A running robot's shoulder has two bought actuators at right angles. This part joins the first one's output to the second one's case. Datum: the crossing of their axes; z points to the first actuator, y lies along the second.

First actuator: output face at z = 54, 35 mm across, with a centring socket 16 mm wide and 2.5 mm deep, six M3 on a 27 mm circle (first on the x axis) and two 3 mm dowel holes on that circle, on the y axis. A fixed cover lies on the case round the output, with a 37 mm opening; its face is at z = 52, and the heads of its four M3 screws, on a 48 mm circle, reach to z = 49. This part turns in front of them.

Second actuator: 57 mm in diameter, 56 long, with a 0.5 mm shim behind it; together they are centred on y = 0. Both ends have four M3 on a 48 mm circle. The output, 35 mm across, faces -y. The back has a recess 24 mm wide and 1 mm deep.

The arm's own fork turns round this part, its inner faces at y = ±34.25. At the back its pin runs in a 15 × 24 × 5 mm bearing, which this part holds.

Peak torque is 27 N m. Twenty a year.

The actuator must be held at both ends, while another fork turns just outside. That leaves room for cheeks 5 mm thick, from y = 28.25 to 33.25, with 1 mm of air to the arm's fork. Their M3 heads are sunk flush for the same reason.

I mill the fork from a block of 6061-T6: both cheeks, the boss, then the gap. One cheek has a 37 mm opening for the output. The other takes the bearing as a press fit; the bearing reaches 1 mm into the actuator's recess and so centres its back.

A 6 mm base and a 6 mm boss lead to the first actuator, with a pilot for its socket. Six M3 screws go in from inside the empty fork. At about 3 kN each they hold 6 × 3 kN × 0.15 × 13.5 mm = 36 N m by friction, against 27. A dowel only sets the angle.

The part in build123d (millimetres):

```python
"""Shoulder fork."""

import math
from build123d import *

METRIC = {3: (0.5, 3.4, 6, 5.5, 2.5), 4: (0.7, 4.5, 8, 7, 3), 5: (0.8, 5.5, 10, 8.5, 4), 6: (1, 6.6, 11, 10, 5), 8: (1.25, 9, 15, 13, 6), 10: (1.5, 11, 18, 16, 8)}
PRESS = 0.02
SLIP = 0.02  # half the pilot's play in its socket
ACTUATOR_L = 56
ACTUATOR_OUTPUT = 35
CASE_PCD = 48
HUB_PCD = 27
ARM_PILOT = (16, 2)
ARM_DOWEL = (3, 16, 5)
ARM_SHIM = 0.5
ARM_CHEEK = 5
INNER_R = 29.5
INNER_HALF = 21
INNER_BASE = (42, 48)
SHOULDER_BOSS = 6
IDLER_BEARING = (15, 24, 5)
ADD = Mode.ADD
CUT = Mode.SUBTRACT
SKETCH_PLANES = {"X": (Plane.YZ, 1), "Y": (Plane.XZ, -1), "Z": (Plane.XY, 1)}


def polar(radius, angle):
    return radius * math.cos(math.radians(angle)), radius * math.sin(math.radians(angle))


def circle_of(diameter, count, start=0, about=(0, 0)):
    """Places evenly spaced on a pitch circle."""
    return [(about[0] + u, about[1] + v) for u, v in (polar(diameter / 2, start + 360 * k / count) for k in range(count))]


def discs(diameter, places=((0, 0),)):
    with BuildSketch() as sketch:
        with Locations(*places):
            Circle(diameter / 2)
    return sketch.sketch


def rect(u0, u1, v0, v1, radius=0):
    with BuildSketch() as sketch:
        with Locations(((u0 + u1) / 2, (v0 + v1) / 2)):
            RectangleRounded(abs(u1 - u0), abs(v1 - v0), radius) if radius else Rectangle(abs(u1 - u0), abs(v1 - v0))
    return sketch.sketch


def filleted(sketch, radius, hollow):
    """The sketch with its sharp corners rounded: the hollow ones, or else the proud ones."""
    faces = []
    for face in sketch.faces():
        corners = []
        for corner in face.vertices():
            at = Vector(corner)
            ways = [edge % 0 if (edge @ 0 - at).length < 1e-4 else -(edge % 1) for edge in face.edges() if min((edge @ t - at).length for t in (0, 1)) < 1e-4]
            if len(ways) == 2 and (ways[0] + ways[1]).length > 0.02 and face.is_inside(at + (ways[0] + ways[1]).normalized() * 0.2) != hollow:
                corners.append(corner)
        faces.append(face.fillet_2d(radius, corners))
    return Sketch(faces)


def blended(sketch, radius):
    return filleted(sketch, radius, hollow=True)


def prism(sketch, axis, start, end, mode=ADD):
    """Extrudes a sketch between two coordinates along an axis."""
    plane, way = SKETCH_PLANES[axis]
    return extrude(plane.offset(way * start) * sketch, amount=abs(end - start), dir=plane.z_dir * math.copysign(1, way * (end - start)), mode=mode)


def holes(diameter, places, axis, start, end):
    prism(discs(diameter, places), axis, start, end, CUT)


def counterbored(size, places, axis, mouth, seat, end):
    holes(METRIC[size][1], places, axis, mouth, end)
    holes(METRIC[size][2], places, axis, mouth, seat)


CASE_HOLES = circle_of(CASE_PCD, 4, 45)
HUB_HOLES = circle_of(HUB_PCD, 6)
INNER_Y = ((ACTUATOR_L + ARM_SHIM) / 2, (ACTUATOR_L + ARM_SHIM) / 2 + ARM_CHEEK)
DOWEL_HOLES = circle_of(HUB_PCD, 2, 90)
DOWEL_BORE = ARM_DOWEL[0] + 0.05
PILOT_D = ARM_PILOT[0] - 2 * SLIP


def inner_fork():
    """Holds an actuator by both ends, with a shim behind it; its output looks to -y. The idler bearing reaches into its back and centres it."""
    (near, far), (low, high) = INNER_Y, INNER_BASE
    prism(blended(discs(2 * INNER_R) + rect(-INNER_HALF, INNER_HALF, 0, high), 12), "Y", -far, far)
    prism(rect(-near, near, -60, low, 5.5), "X", -40, 40, CUT)
    holes(ACTUATOR_OUTPUT + 2, [(0, 0)], "Y", -far, -near)
    holes(IDLER_BEARING[1] - PRESS, [(0, 0)], "Y", near, far)
    for way in (-1, 1):
        counterbored(3, CASE_HOLES, "Y", way * far, way * (near + 2), way * near)


with BuildPart() as fork:
    inner_fork()
    prism(discs(ACTUATOR_OUTPUT), "Z", INNER_BASE[1], INNER_BASE[1] + SHOULDER_BOSS)
    holes(METRIC[3][1], HUB_HOLES, "Z", INNER_BASE[0], INNER_BASE[1] + SHOULDER_BOSS)
    holes(DOWEL_BORE, DOWEL_HOLES, "Z", INNER_BASE[0], INNER_BASE[1] + SHOULDER_BOSS)
    prism(discs(PILOT_D), "Z", INNER_BASE[1], INNER_BASE[1] + SHOULDER_BOSS + ARM_PILOT[1])

result = fork.part
```
